Inside a robot's pedestal, something must carry the turning camera head. Datum: the floor plate's top under the head's axis, x rearward, mm.

The floor has M6 threads at (-34, ±48) and (28, ±48). Cables rise through a grommet with a 28 mm collar at (-8, 0). The head's base plate, 10 thick, has its underside at z 128. Its edges lie at y ±61.9 within x ±38.5 and at ±66 beyond, with M5 threads in them at x ±28, z 133.

A circuit board is screwed on with M3 at x ±32, z 25 and 79, on the +y side, facing in. A web 124 wide at x -48 to -44 and a socket plate at x 40 to 44 will be welded in. The shell around it leaves y ±71, x -74 to 72.

Worst load: 300 N sideways at z 312. Dry inside. 200 a year.

A U of 4 mm sheet joins floor and base plate in one piece: two bends, no welds of its own. 5052-H32 bends without cracking and takes the web and socket plate by welding.

The legs are 96 mm wide, with their inner faces 124 mm apart to suit the web. Their tops are stepped. The outer parts end at z 128 as shoulders, on which the base plate rests, so the head's weight does not hang on screws. Between them a 76 mm tab rises beside the plate's edge and takes two M5 screws.

300 N at 312 mm tips the stand by 94 N m, so one leg pulls with about 730 N. The floor screws sit 16 mm inside the leg's middle, which bends the floor to about 50 MPa beside their holes.

A 32 mm hole clears the grommet. The board's M3 threads are tapped in the leg.

The model, in FreeCAD:

```python
"""Stand. The pan plate rests on the shoulders of its legs, between their tabs."""

import FreeCAD as App
import Part
from FreeCAD import Vector

CLEAR = {3: 3.4, 4: 4.5, 5: 5.5, 6: 6.6, 8: 9.0}
GLAND_X = 186
AXIS_BOARD = (72, 62)
BOARD_INSET = 4
PAN_X = -178
PEDESTAL, SHELL_T = (76, 73, 140), 2  # half length, half width, height
GROMMET_HOLE = 22
STAND_X, STAND_Y, STAND_T, STAND_SCREWS = 48, 62, 4, [(x, y) for x in (-34, 28) for y in (-48, 48)]
PAN_PLATE_T = 10
PAN_PLATE_SCREW_X = 28
STAND_TAB = 38
STAND_BOARD_Z = 52


def rounded_block(y, z, height, radius):
    """A block as long as the stand, with its two lower long edges rounded."""
    box = Part.makeBox(2 * STAND_X, 2 * y, height, Vector(-STAND_X, -y, z))
    edges = [e for e in box.Edges if e.BoundBox.XLength > STAND_X and abs(e.CenterOfMass.z - z) < 1e-5]
    return box.makeFillet(radius, edges)


def holes(points, d, direction):
    """Cutters through the sheet, from each point along direction."""
    return [Part.makeCylinder(d / 2, STAND_T, p, direction) for p in points]


def board_holes(size):
    x, y = size[0] / 2 - BOARD_INSET, size[1] / 2 - BOARD_INSET
    return [(-x, -y), (x, -y), (x, y), (-x, y)]


y, top = STAND_Y + STAND_T, PEDESTAL[2] - SHELL_T
stand = rounded_block(y, 0, top, 5 + STAND_T).cut(rounded_block(STAND_Y, STAND_T, top, 5))

cutters = []
for x in (-STAND_X, STAND_TAB):
    cutters.append(Part.makeBox(STAND_X - STAND_TAB, 2 * y, PAN_PLATE_T, Vector(x, -y, top - PAN_PLATE_T)))
cutters += holes([Vector(x, y, 0) for x, y in STAND_SCREWS], CLEAR[6], Vector(0, 0, 1))
cutters += holes([Vector(-GLAND_X - PAN_X, 0, 0)], GROMMET_HOLE + 10, Vector(0, 0, 1))
for s in (-1, 1):
    screws = [Vector(x, s * STAND_Y, top - PAN_PLATE_T / 2) for x in (-PAN_PLATE_SCREW_X, PAN_PLATE_SCREW_X)]
    cutters += holes(screws, CLEAR[5], Vector(0, s, 0))
cutters += holes([Vector(x, STAND_Y, STAND_BOARD_Z + z) for x, z in board_holes(AXIS_BOARD)], 3, Vector(0, 1, 0))

result = stand.cut(cutters).removeSplitter()
Part.show(result)
```
